The main lift cylinder of a demolition machine's arm is pinned between two steel cheeks on its turret. Design that pin.

The cheeks are 12 mm thick, 106 mm apart inside, with 25 mm bores in line. Between them sits the cylinder's eye, 104 mm wide, with a bronze bush at each end, 25 mm in bore and 25 mm long. The cylinder swings on the pin and loads it with up to 51 kN.

Grease has to reach the space between the bushes from an M8 nipple at one end of the pin. The pin may neither turn nor creep out. For that we have a 6 mm locking plate with a 20 mm hole, bolted to the cheek. A dealer must be able to draw the pin on site. One per machine, 100 machines a year.

Bending decides the material. Each bush passes 25.5 kN to the pin, 19.5 mm from the middle of its cheek. That is 497 N·m, or 324 MPa in a plain 25 mm pin and about 400 MPa beside the grease hole when the load lines up with it. Structural steel S355 yields at 345 MPa in this thickness. I take 42CrMo4, quenched and tempered, which yields at 750 MPa in this thickness. It is turned, induction hardened against wear in the bushes, ground and zinc plated.

The pin is 24.94 mm across, so it slides out by hand, and 130 mm long to match the cheeks' outsides. A 19.8 mm spigot, 6 mm long, carries the locking plate, which is welded on before plating. 42CrMo4 cracks beside a cold weld, and this weld keeps the pin from creeping out, so that end is preheated to 250 °C and cooled slowly.

The other end is tapped M8 for the nipple. An axial hole leads to a 4 mm cross hole, 41 mm in. The near bush ends at 38 mm, so the grease comes out just past it. Bush pressure is 51,000 / (2 × 25 × 25) = 41 MPa.

The part in CadQuery (millimetres):

```python
"""Turret pin."""

import cadquery as cq

TAP_DRILL = {6: 5, 8: 6.8, 10: 8.5, 12: 10.2, 16: 14, 20: 17.5}
PIN_PLAY = 0.06
WELD_PLAY = 0.2
PIN, MAIN_PIN = 25, 30
FLAG_T = 6
FLAG_HOLE = 20
GREASE_DEPTH = {PIN: 41, MAIN_PIN: 48}  # the grease comes out between the two bushes
TURRET_OUT = 130


def spin(section):
    """Revolves a half section of (radius, z) corners."""
    return cq.Workplane("XZ").polyline(section).close().revolve(360, (0, 0), (0, 1))


def pin_section(d, span):
    """z runs from the nipple's end; the locking plate (flag) is welded on the spigot at the other."""
    r, spigot = (d - PIN_PLAY) / 2, (FLAG_HOLE - WELD_PLAY) / 2
    return [(0, 0), (r - 1, 0), (r, 1), (r, span), (spigot, span), (spigot, span + FLAG_T - 1), (spigot - 1, span + FLAG_T), (0, span + FLAG_T)]


def grease_section(d, tap, tap_depth):
    """The tapped hole for the nipple and the drilling beyond it, with its point."""
    drill = TAP_DRILL[tap]
    depth = GREASE_DEPTH[d] + 4
    return [(0, 0), (tap / 2, 0), (tap / 2, tap_depth), (drill / 2, tap_depth), (drill / 2, depth), (0, depth + 0.3 * drill)]


d = PIN
span = TURRET_OUT

cross_hole = cq.Workplane("YZ", origin=(0, 0, GREASE_DEPTH[d])).circle(4 / 2).extrude(d / 2)

result = (
    spin(pin_section(d, span))
    .cut(spin(grease_section(d, 8, 16)))
    .cut(cross_hole)
)
```
